- Takes the belt's drive to the axle and one wheel of an 85 g solar robot, at 6:1 from a motor pulley of 7.6 mm pitch diameter.
- Datum: the body's middle plane, outward plus, mm.
- Belt: 1 × 1 rubber, on its corner, centred at 3.8. It pulls with 0.6 N; the axle sees up to 10.2 mN·m.
- The body's face is at 1.5.
- A fixed bearing tube, 3.175 across, ends at 4.15. A sleeve on it, 3.8 across, ends at 3.0. The pulley needs a thrust face at 4.3.
- Axle tube, 2.38 across, glued in, bottoming at 7.3. A 1.2 steel pin inside it goes deeper.
- Three 3 mm plywood discs are glued on outside, from 4.2 outward: two of 20 across, then the wheel of 89. Their holes are 8.3, 4.05 and 2.45; the pulley centres all three.
- Every gram counts.
- 50 a year.

Six to one sets the pitch diameter at 45.6 mm. I turn the pulley from brass C360, which cuts cleanly to a thin rim and takes glue. Acetal would be lighter but bonds badly, and every joint here is glued.

The rim is 2 mm wide with a 90° groove for the belt's corner. The web is 1.4 mm thick, which brings its outer face to the first disc. Four milled windows leave spokes 2.5 mm wide and save about 12 g. Their corner radius of 3.5 mm lets a stout cutter do the work.

A 5 mm recess swallows the end of the bearing tube, and its floor is the thrust face. Beyond it a 2.4 mm seat, 3 mm deep, stops the axle tube, and a 1.25 mm hole takes the pin.

Outside, the hub steps from 8 to 4 to 2.38 mm, one step for each disc's hole. Each step has a 0.3 mm lead-in.

The model, in CadQuery:

```python
"""Driven pulley. Spoked rim; the recess takes the end of the bearing tube, and its floor is the thrust face.
z = 0 is the pulley's inner face, 2.8 out from the body's middle plane; z points outward."""

from math import sqrt
import cadquery as cq

PLY = 3
WHEEL_GAP = 20.4
EXTENDER_FACE = WHEEL_GAP / 2 - 2 * PLY
HUB_D, HUB_L, SPIGOT_D, SPIGOT_END = 4, 5.2, 2.38, 8  # they suit plywood of 2.7 to 3.3
FLANGE_T = 0.6
GLUE_PLAY = 0.05
BEARING_L = 7.6
END_FLOAT = 0.3
BEARING_FROM = FLANGE_T - EXTENDER_FACE + END_FLOAT / 2
THRUST_FACE = BEARING_FROM + BEARING_L + END_FLOAT / 2
PULLEY_SEAT_D, PULLEY_SEAT = 2.4, 3
SHAFT_D = 1.2
SHAFT_SEAT = 4.5
MOTOR_SHOULDER = 1.2
BELT = 1
BELT_HALF = BELT / sqrt(2)
SHEAVE_W = 2.2
BELT_PLANE = PLY / 2 + MOTOR_SHOULDER + SHEAVE_W / 2  # middle of the belt, out from the body's middle plane
PULLEY_PITCH, PULLEY_D, PULLEY_W, PULLEY_RIM_BORE = 45.6, 45.8, 2, 42.4
SPOKES, SPOKE_W, SPOKE_ROOT_D, SPOKE_TIP_D, SPOKE_FILLET = 4, 2.5, 14, 42, 3.5
PULLEY_HUB_D, PULLEY_HUB_L, PULLEY_RECESS_D = 8, 2.5, 5
PULLEY_FROM = BELT_PLANE - PULLEY_W / 2
PULLEY_WEB, PULLEY_RECESS = EXTENDER_FACE - PULLEY_FROM, THRUST_FACE - PULLEY_FROM
HUB_LEAD_IN = 0.3


def groove(pitch, outside, middle):
    """Corners (radius, height) of a 90 degree belt groove, from below."""
    root = pitch / 2 - BELT_HALF
    rim = outside / 2 - root
    return [(outside / 2, middle - rim), (root, middle), (outside / 2, middle + rim)]


def stepped_hub(*steps):
    """Steps of (diameter, end) up from z = 0, each with a lead-in."""
    hub = cq.Workplane("XY")
    for d, end in steps:
        hub = hub.union(cq.Workplane("XY").circle(d / 2).extrude(end).faces(">Z").edges().chamfer(HUB_LEAD_IN))
    return hub


PULLEY_STEPS = ((PULLEY_HUB_D, PULLEY_WEB + PULLEY_HUB_L), (HUB_D, PULLEY_WEB + HUB_L), (SPIGOT_D, PULLEY_WEB + SPIGOT_END))


def pulley_windows():
    spokes = (
        cq.Workplane("XY")
        .polarArray(PULLEY_D / 4, 0, 360, SPOKES)
        .box(PULLEY_D / 2, SPOKE_W, PULLEY_W, centered=(True, True, False))
    )
    return (
        cq.Workplane("XY")
        .circle(SPOKE_TIP_D / 2)
        .circle(SPOKE_ROOT_D / 2)
        .extrude(PULLEY_W)
        .cut(spokes)
        .edges("|Z")
        .fillet(SPOKE_FILLET)
    )


pulley = (
    cq.Workplane("XZ")
    .polyline([(0, 0), (PULLEY_D / 2, 0), *groove(PULLEY_PITCH, PULLEY_D, PULLEY_W / 2), (PULLEY_D / 2, PULLEY_W),
               (PULLEY_RIM_BORE / 2, PULLEY_W), (PULLEY_RIM_BORE / 2, PULLEY_WEB), (0, PULLEY_WEB)])
    .close()
    .revolve(360, (0, 0, 0), (0, 1, 0))
    .cut(pulley_windows())
    .union(stepped_hub(*PULLEY_STEPS))
)
for d, depth in ((PULLEY_RECESS_D, 0), (PULLEY_SEAT_D, PULLEY_SEAT), (SHAFT_D + GLUE_PLAY, SHAFT_SEAT)):
    pulley = pulley.cut(cq.Workplane("XY").circle(d / 2).extrude(PULLEY_RECESS + depth))

result = pulley
```
